Design the gas coupling between the fixed base of an ion source and a module that is lifted off for cleaning. It has to join and part with the module's straight vertical movement.

Datum: top face of the gas block, upward positive.
- Below: a well 7 mm wide and 6.5 mm deep, ending in a drill cone 2.1 mm deeper. Gas arrives at its centre through a 2 mm passage.
- On the block: a 2 mm plate with a 5.5 mm hole, screwed on after the coupling is in.
- Above: the module's inlet, 4 mm in diameter from +9.7 to +10.7, with a funnel 7 mm wide below it. A gas groove lies above, roofed at +13.2.
- The inlet may sit 0.8 mm off the axis in any direction.
- 3 to 30 sccm of argon, oxygen or nitrogen. A few per cent of leakage is allowed.
- The inlet runs at about 700 °C, in vacuum.
- 150 a year.

No rubber survives 700 °C, so close metal fits must seal, and the piece must still follow an inlet that is 0.8 mm off. It therefore rocks.

It is turned from 304 stainless. A land 6.94 mm across and only 1 mm long fits the 7 mm well with 0.06 mm play; being short, it lets the nozzle tilt. Below it a cone narrows to a 3 mm heel, whose edge rests on the well's drill cone. The body above is 6.5 mm, so it can lean inside the well. It is too wide for the plate's 5.5 mm hole, so the plate retains it with 0.5 mm end play.

The 3.94 mm stem has 0.06 mm play in the inlet. It ends at +11.5, 0.8 mm inside the groove and 1.7 mm below its roof, so gas can spread. A 0.5 mm chamfer on the tip finds the funnel. The bore is 2 mm throughout, like the passage that feeds it.

CAD program (OpenSCAD, mm):

```openscad
// Nozzle, upright. z = 0 is the underside of its heel, 7.7 mm below the top face of the gas block.

$fn = 96;

LEAD_IN = 0.5;
NOZZLE_D = 3.94;
NOZZLE_L = 19.2;
NOZZLE_BORE = 2;
NOZZLE_BODY = 6.5;
NOZZLE_BODY_H = 7.2;
NOZZLE_HEEL = 3;
NOZZLE_HEEL_H = 2;
NOZZLE_LAND = 6.94;
NOZZLE_LAND_H = 1;

module nozzle() {
    rotate_extrude()
        polygon([
            [NOZZLE_BORE / 2, 0],
            [NOZZLE_HEEL / 2, 0],
            [NOZZLE_LAND / 2, NOZZLE_HEEL_H],
            [NOZZLE_LAND / 2, NOZZLE_HEEL_H + NOZZLE_LAND_H],
            [NOZZLE_BODY / 2, NOZZLE_HEEL_H + NOZZLE_LAND_H],
            [NOZZLE_BODY / 2, NOZZLE_BODY_H],
            [NOZZLE_D / 2, NOZZLE_BODY_H],
            [NOZZLE_D / 2, NOZZLE_L - LEAD_IN],
            [NOZZLE_D / 2 - LEAD_IN, NOZZLE_L],
            [NOZZLE_BORE / 2, NOZZLE_L]
        ]);
}

nozzle();
```
